Between a servo motor's tubular housing and its encoder sits an end piece that holds the rear bearing. Datum: joint with the housing, z=0, +z rearward, +y up, mm.
- Housing: bore Ø53 H7; outline four 37 wide flats on 60 square, waist Ø59.
- Bearing 10x22x6, front at z=1; its outer ring must slide. A spring washer behind it works in 1.2. The shaft goes on at Ø8.
- Encoder base at z=7, centred on Ø27; two M2.5 screws at (0, ±19), 4 deep.
- Cover gasket at z=3, bore Ø49.8.
- M3 screws pass at (14.5, 26); countersunk M3 heads, Ø5.5, lie flush at z=3 at (−14.5, 26); both repeat every 90°.
- In front, an earth lug with M3 screw at (11.8, −14.1), 3.8 deep; earth pin Ø2 at (−9.5, −27.7).
- 96 N across, 40 N along; bearing true to housing within 0.02.
- 50,000 a year.

Loads are small here; alignment decides the piece. It is die-cast in A380, then turned on both sides.

The register, Ø52.99 and 2 long, and the bearing seat, Ø22.01, are both cut from the front. The seat's 0.01 lets the outer ring slide. Its floor lies at z=8.2, which is the bearing's back face plus the washer's 1.2, and 2 of metal closes it behind. An 11 hole passes the shaft.

The same boss continues rearward as the Ø27 pilot for the encoder, so the bearing has 2.5 of wall and the encoder centres close to the shaft's own support.

A web 4.5 thick joins boss and rim. It holds the full 4 of the encoder screws' thread and the earth screw's 3.8 without either tip standing out. The rim is 3 thick, enough to sink the bolt heads flush under the gasket. A Ø49.6 step centres that gasket with 0.1 all round.

The part in CadQuery (millimetres):

```python
"""Rear bracket."""

from math import cos, radians, sin
import cadquery as cq

SQUARE, RIB, WAIST_D = 60, 37, 59
RELIEF_R, RIB_R = 3, 1.5
BRACKET_AT = 88
GASKET_AT = 91
REGISTER_FIT = 0.01
SPIGOT = 2
LEAD_IN = 0.4
STOCK = 0.5  # on cast faces that are machined
DRAFT_OUT = 1.5
BOND_PIN_D = 2
BOND_PIN = (9.5, -27.7)
REAR_BEARING, REAR_BEARING_AT = (10, 22, 6), 89  # 6900, sealed, clearance C3; it passes the stator's bore
REAR_SEAT = REAR_BEARING[1] + 0.01  # H6: the outer ring slides
WAVE_GAP = 1.2
M3_CLEAR = 3.4
REAR_BORE = 53
BOLT_OFFSET, BOLT_HEIGHT = 14.5, 26
TIE_SINK_D = 5.7
RIM = GASKET_AT - BRACKET_AT
DISH_D, WEB_FRONT, WEB_BACK, STEP_D = 46, 2.5, 7, 49.6
BOSS_D, BOSS_WALL, BRACKET_HOLE = 27, 2, 11
SEAT_FRONT = REAR_BEARING_AT - BRACKET_AT
SEAT_FLOOR = SEAT_FRONT + REAR_BEARING[2] + WAVE_GAP
EARTH_RADIUS = 18.4
EARTH_ANGLE = 310
BASE_SCREW_RADIUS, BASE_SCREW_ANGLES = 19, (90, 270)


def polar(radius, angle):
    return radius * cos(radians(angle)), radius * sin(radians(angle))


def pinwheel(offset):
    """Four places, one in an end of each rib."""
    return [(offset, BOLT_HEIGHT), (-BOLT_HEIGHT, offset), (-offset, -BOLT_HEIGHT), (BOLT_HEIGHT, -offset)]


BASE_HOLES = [polar(BASE_SCREW_RADIUS, a) for a in BASE_SCREW_ANGLES]
REAR_BOND_PIN = (-BOND_PIN[0], BOND_PIN[1])
EARTH_HOLE = polar(EARTH_RADIUS, EARTH_ANGLE)


def body_outline():
    """Four flats on a round waist; the reliefs between them give way to the mounting bolts."""
    inner = SQUARE / 2 - 5
    return (
        cq.Sketch()
        .rect(SQUARE, RIB)
        .rect(RIB, SQUARE)
        .circle(WAIST_D / 2)
        .clean()
        .vertices(cq.selectors.BoxSelector((-inner, -inner, -1), (inner, inner, 1)))
        .fillet(RELIEF_R)
        .reset()
        .vertices(">X or <X or >Y or <Y")
        .fillet(RIB_R)
        .reset()
    )


spigot, seat, hole, boss = (REAR_BORE - REGISTER_FIT) / 2, REAR_SEAT / 2, BRACKET_HOLE / 2, BOSS_D / 2
end, dish, step = SEAT_FLOOR + BOSS_WALL, DISH_D / 2, STEP_D / 2

# The draft starts at the front of the casting, before the joint face is turned
rim = (
    cq.Workplane("XY", origin=(0, 0, -STOCK))
    .placeSketch(body_outline())
    .extrude(RIM + STOCK, taper=DRAFT_OUT)
    .cut(cq.Workplane("XY").rect(2 * SQUARE, 2 * SQUARE).extrude(-2 * STOCK))
    .cut(cq.Workplane("XY").circle(dish + 1).extrude(2 * RIM, both=True))
)

# Spigot and bearing seat in front; seats and pilots for encoder and cover behind.
# The dish between spigot and boss stays as cast, with its draft
section = (
    cq.Sketch()
    .polygon([
        (spigot, RIM / 2), (spigot, LEAD_IN - SPIGOT), (spigot - LEAD_IN, -SPIGOT),
        (dish + 0.36, -SPIGOT), (dish, WEB_FRONT), (boss + 0.3, WEB_FRONT), (boss + 0.075, SEAT_FRONT),
        (seat + LEAD_IN, SEAT_FRONT), (seat, SEAT_FRONT + LEAD_IN), (seat, SEAT_FLOOR), (hole, SEAT_FLOOR), (hole, end),
        (boss - LEAD_IN, end), (boss, end - LEAD_IN), (boss, WEB_BACK), (step - LEAD_IN, WEB_BACK), (step, WEB_BACK - LEAD_IN),
        (step, RIM / 2), (spigot, RIM / 2),
    ])
    .vertices(cq.selectors.BoxSelector((boss, WEB_FRONT - 0.1, -1), (dish + 0.1, WEB_FRONT + 0.1, 1)))
    .fillet(1)
    .reset()
)
hub = cq.Workplane("XZ").placeSketch(section).revolve(360, (0, 0, 0), (0, 1, 0))

result = (
    rim.union(hub)
    .copyWorkplane(cq.Workplane("XY", origin=(0, 0, end)))
    .pushPoints(pinwheel(BOLT_OFFSET))
    .hole(M3_CLEAR)
    .pushPoints([REAR_BOND_PIN])
    .hole(BOND_PIN_D)
    .pushPoints(BASE_HOLES)
    .hole(2.5)
    .pushPoints([EARTH_HOLE])
    .hole(3)
    .copyWorkplane(cq.Workplane("XY", origin=(0, 0, RIM)))
    .pushPoints(pinwheel(-BOLT_OFFSET))
    .cskHole(M3_CLEAR, TIE_SINK_D, 90)
)
```
